This flat tail joins a 200 m underwater vehicle's hull to its tail thruster and carries the motor wiring dry. Datum: centre of the thruster's 82 mm water opening, top face.

The hull ends 79 mm ahead in a face 140 wide and 32 high. At its mid-height are a sealed 20 mm wire bore in the centre, M6 screws at ±31 reaching 12 mm in, and 5 mm dowels at ±52 standing 8 mm out. A flat 155 mm ring plate covers the top, with M4 screws on a 70.5 mm radius at ±16, ±60, ±107 and ±160° from aft. Five motor cables enter through it on a 55.5 mm radius between 112 and 222°. The tether's terminal, 8 x 16 x 9 mm, hangs there at -14°. A switch with an M10 x 1.5 stub, 18 long, enters the starboard edge 9 mm ahead of centre.

Pressure 2 MPa; thrust 36 N. 20 a year.

The wires have to get from a ring of cable entries to one bore, dry at 2 MPa, round a hole full of moving water. A ring channel does that. I mill it in acetal plate from above, in one set-up, and drill the front face and the switch's port afterwards.

The channel runs from 48 to 62 mm radius and is 26 mm deep, leaving a 6 mm floor. Over its 14 mm width the floor sees 2 × 14² / (2 × 6²) ≈ 5.4 MPa. The 7 mm wall to the water opening just takes a face seal; a second seal lies outside the channel, and the plate's screws are beyond it in the wet.

The 20 mm bore is drilled 20.5 mm deep from the front and breaks into the channel, as does the switch's port. The M6 screws get 7 mm holes for metal inserts, because they are what holds the tail on. The sides flare from 140 to 155 mm on a 21 mm radius.

The part in FreeCAD (millimetres):

```python
"""Tail slab."""

import FreeCAD as App
import Part
from FreeCAD import Vector
from math import copysign, cos, radians, sin, sqrt

CORE = {2.5: 2.05, 3: 2.5, 4: 3.3, 5: 4.2, 6: 5.0, 10: 8.5, 12: 10.5, 16: 14.5}  # tap drills
TUBE_L = 380
FACE_GROOVE = {1.5: (2.1, 1.1), 2: (2.7, 1.5)}  # width and depth for each cord
CONE_R = 70
CONE_L = 96
WIREWAY_D = 20
WIREWAY_L = 20.5
TIE_Y = 31
TIE_INSERT = (7, 12)
TIE_HOLE = 18
DOWEL_Y = 52
DOWEL_HOLE = 9
DOWEL_SLIP = 5.1
TAIL_X = 555
TAIL_R = 77.5
SLAB_T = 32
OPENING_R = 41
SLAB_X, SLAB_FLARE, FLARE_R = TUBE_L + CONE_L, 16, 21
SLAB_ROOT = TAIL_X - SLAB_X
CHANNEL_R, CHANNEL_DEPTH = (48, 62), 26  # wiring channel
PLATE_RINGS = ((88, 2), (127, 2))
PLATE_BOLT_R, PLATE_BOLTS, PLATE_THREAD = 70.5, (16, 60, 107, 160, -160, -107, -60, -16), 12
SWITCH_X = -9
SWITCH_STUB = 18
DOWN = Vector(0, 0, -1)


def polar(radius, angle):
    return radius * cos(radians(angle)), radius * sin(radians(angle))


def outline(points, z=0):
    """A closed face. A point with a third number is reached by an arc of that radius, clockwise if positive."""
    edges = []
    for start, end in zip(points, [*points[1:], points[0]]):
        a, b = Vector(start[0], start[1], z), Vector(end[0], end[1], z)
        if len(end) == 3:
            chord = b - a
            sagitta = abs(end[2]) - sqrt(end[2] ** 2 - (chord.Length / 2) ** 2)
            side = Vector(-chord.y, chord.x, 0) * (copysign(sagitta, end[2]) / chord.Length)
            edges.append(Part.Arc(a, (a + b) * 0.5 + side, b).toShape())
        else:
            edges.append(Part.LineSegment(a, b).toShape())
    return Part.Face(Part.Wire(edges))


def hole(d, depth):
    """A drilled hole down from z = 0, with the drill's point."""
    tip = 0.3 * d
    bore = Part.makeCylinder(d / 2, depth, Vector(0, 0, -depth))
    return bore.fuse(Part.makeCone(0, d / 2, tip, Vector(0, 0, -depth - tip))).removeSplitter()


def tapped(d, thread, depth):
    """A blind tapped hole down from z = 0."""
    return Part.makeCylinder(d / 2, thread, Vector(0, 0, -thread)).fuse(hole(CORE[d], depth)).removeSplitter()


def ring_cut(inner, outer, depth):
    base = Vector(0, 0, -depth)
    return Part.makeCylinder(outer, depth, base).cut(Part.makeCylinder(inner, depth, base))


def face_groove(bore, cord):
    """The groove of a face O-ring, down from z = 0."""
    width, depth = FACE_GROOVE[cord]
    return ring_cut((bore + cord - width) / 2, (bore + cord + width) / 2, depth)


def axial(x, y, z, way):
    """A place whose z axis points along the hull, aft (1) or forward (-1)."""
    turn = App.Rotation(Vector(0, 1, 0), Vector(0, 0, way), Vector(way, 0, 0), "ZXY")
    return App.Placement(Vector(x, y, z), turn)


def slab_outline():
    return [(-SLAB_ROOT, -CONE_R), (SLAB_FLARE - SLAB_ROOT, -TAIL_R, -FLARE_R), (0, -TAIL_R), (TAIL_R, 0, -TAIL_R), (0, TAIL_R, -TAIL_R), (SLAB_FLARE - SLAB_ROOT, TAIL_R), (-SLAB_ROOT, CONE_R, -FLARE_R)]


slab = outline(slab_outline(), -SLAB_T).extrude(Vector(0, 0, SLAB_T))
slab = slab.cut(Part.makeCylinder(OPENING_R, SLAB_T, Vector(0, 0, 0), DOWN))
slab = slab.cut(ring_cut(*CHANNEL_R, CHANNEL_DEPTH))
for ring in PLATE_RINGS:
    slab = slab.cut(face_groove(*ring))
for angle in PLATE_BOLTS:
    bolt = tapped(4, PLATE_THREAD, PLATE_THREAD + 2)
    slab = slab.cut(bolt.translated(Vector(*polar(PLATE_BOLT_R, angle), 0)))

for y, d, depth in (
    (0, WIREWAY_D, WIREWAY_L),
    (-TIE_Y, TIE_INSERT[0], TIE_HOLE),
    (TIE_Y, TIE_INSERT[0], TIE_HOLE),
    (-DOWEL_Y, DOWEL_SLIP, DOWEL_HOLE),
    (DOWEL_Y, DOWEL_SLIP, DOWEL_HOLE),
):
    place = axial(-SLAB_ROOT, y, -SLAB_T / 2, -1)
    slab = slab.cut(hole(d, depth).transformed(place.toMatrix()))

# M10 x 1.5
slab = slab.cut(Part.makeCylinder(5, SWITCH_STUB + 2, Vector(SWITCH_X, TAIL_R, -SLAB_T / 2), Vector(0, -1, 0)))

result = slab.removeSplitter()
Part.show(result)
```
